- Job: hold one castor of a rolling patient-lifting frame in its base tube.
- Base tube: mild steel, 82.6 wide, 38.1 high, wall 3.2. Datum is its underside. A 24 mm hole goes through both walls.
- Castor: M12 stem, 25 long, entering from below. Its shoulder, a hexagon 22 across flats, tightens at the datum.
- A plastic cover lies 45 above the datum; stay under it.
- Load: up to 1,100 N upward. The wheels trail 32 behind the stem, so the stem also brings 35 N m of bending.
- The castor must be replaceable from below, while this part stays in the tube for good.
- Indoors, on wiped floors.
- 600 a year.

The stem brings 35 N m, and a thread in one 3.2 mm wall would bend that wall. A boss through both walls turns the moment into a couple: 35 / 0.035 = 1.0 kN at each wall.

It is S235 like the tube, so it welds without trouble, and it is turned from round bar. The outside is 23.8 for the 24 hole, which lets it drop in by hand before welding. It is 41 long: flush with the tube's underside, where the castor's shoulder seats, and 2.9 proud of the top, which gives the upper weld fillet a shoulder to lie against. That stays 4 under the cover.

The lower end must be welded too: with 0.1 of play all round, it would leave the upper wall to bend alone before it touched. This bead goes into the chamfer's groove and is ground flush, because the corners of the castor's shoulder reach over it. The 0.5 of weld left there carries the 1.0 kN at 1,000 / (π × 11.9 × 0.5) = about 54 MPa, well within S235.

The M12 thread runs right through, so the tap has no blind end and the 25 mm stem engages over its full length. Around the thread 5.9 of steel remains. Both outer ends have a 0.5 chamfer to lead the boss through the two holes.

The part in FreeCAD (millimetres):

```python
"""Castor boss."""

import FreeCAD as App
import Part
from FreeCAD import Vector

BOSS_D = 24
BOSS_PROFILE = [(6, 0), (BOSS_D / 2 - 0.6, 0), (BOSS_D / 2 - 0.1, 0.5), (BOSS_D / 2 - 0.1, 40.5), (BOSS_D / 2 - 0.6, 41), (6, 41)]

points = [Vector(x, 0, z) for x, z in BOSS_PROFILE]
profile = Part.Face(Part.makePolygon(points + points[:1]))
boss = profile.revolve(Vector(0, 0, 0), Vector(0, 0, 1), 360)

result = boss
Part.show(result)
```
